- Connects a vibrating ceramic ring to a motor's lead. Angles count from +x, where the lead arrives; radii from the shaft's axis.
- Ceramic: 60 x 45 mm, electrodes facing down: sixteen sectors in two phases, with the sensing and common electrodes at 270 degrees. A 1.5 mm notch at 90 degrees, radius 22.5, keys it for bonding.
- Inside the ceramic stands a fixed seat, 30 across. The floor lies 1.9 mm below this part.
- Lead: four cores of 0.6 mm, coming up near radius 17.6 around 0 degrees.
- A screw head, 4 across, stands at (12, -15) and reaches this part's level.
- Tape 4 x 8 mm at 40 degrees, radius 18.75, can hold one place to the floor.
- 130 V rms, 40 kHz, 0.3 A a phase. Solder joints must not shake.
- The ceramic must stand on edge while the lead is fitted.
- 1,000 pieces yearly.

Wires soldered straight to the ceramic would shake at 40 kHz, so the joints move to the end of a long soft tail. The part is an etched film, one copper layer between polyimide, 0.1 mm thick in all.

A ring from 45 to 54 mm lies under the electrodes and repeats the 1.5 mm notch, so one key lines up both parts. At 270 degrees, by the sensing and common electrodes, a root leads inward to the tail. The tail is 5 mm wide and runs 296 degrees round the seat, with 1.25 mm free on either side. It ends at -26 degrees, which leaves the screw head in the open gap. About 70 mm stays free beyond the tape, enough to stand the ceramic on edge.

Four 0.7 mm holes, 13 degrees apart on radius 17.6, take the cores. Corners at the root and the tail's end are rounded to 0.5 mm so that the film does not tear.

CAD program (build123d, mm):

```python
"""Flexible circuit."""

import math
from build123d import *

STATOR_RING_BORE = 45
NOTCH_D = 1.5  # keys ceramic and flexible circuit in the bonding jig
FLEX_D, FLEX_T, FLEX_CORNER = 54, 0.1, 0.5
TAIL_D, TAIL_BORE, TAIL_END, TAIL_ROOT = 42.5, 32.5, -26, 270  # from its free end to its root, in degrees
TAIL_W = (TAIL_D - TAIL_BORE) / 2
FLEX_PAD_R, FLEX_PAD_STEP, FLEX_PAD_HOLE = 17.6, 13, 0.7  # for the cable's cores, 13 degrees apart
CORES = ("A", "FB", "COM", "B")
FLEX_PAD_ANGLES = [((len(CORES) - 1) / 2 - k) * FLEX_PAD_STEP for k in range(len(CORES))]


def polar(radius, angle):
    return radius * math.cos(math.radians(angle)), radius * math.sin(math.radians(angle))


FLEX_PADS = [polar(FLEX_PAD_R, angle) for angle in FLEX_PAD_ANGLES]
NOTCH = polar(STATOR_RING_BORE / 2, TAIL_ROOT - 180)


def flat_ring(outside, bore):
    with BuildSketch() as sketch:
        Circle(outside / 2)
        Circle(bore / 2, mode=Mode.SUBTRACT)
    return sketch.sketch


with BuildPart() as flex:
    with BuildSketch() as outline:
        # Tail
        add(flat_ring(TAIL_D, TAIL_BORE))
        Polygon((0, 0), polar(FLEX_D, TAIL_ROOT), polar(FLEX_D, TAIL_END), align=None, mode=Mode.SUBTRACT)
        # Ring, and the root that joins both
        add(flat_ring(FLEX_D, STATOR_RING_BORE))
        with PolarLocations(TAIL_BORE / 2, 1, TAIL_ROOT):
            Rectangle((STATOR_RING_BORE - TAIL_BORE) / 2 + 1, TAIL_W, align=(Align.MIN, Align.CENTER))
        # Round the corners of the root and of the tail's end, so that the film does not tear
        fillet([v for v in outline.vertices() if v.Y < -TAIL_W and abs(v.X) > TAIL_W / 4], FLEX_CORNER)
    extrude(amount=FLEX_T)
    with Locations(NOTCH):
        Hole(NOTCH_D / 2)
    with Locations(*FLEX_PADS):
        Hole(FLEX_PAD_HOLE / 2)

result = flex.part
```
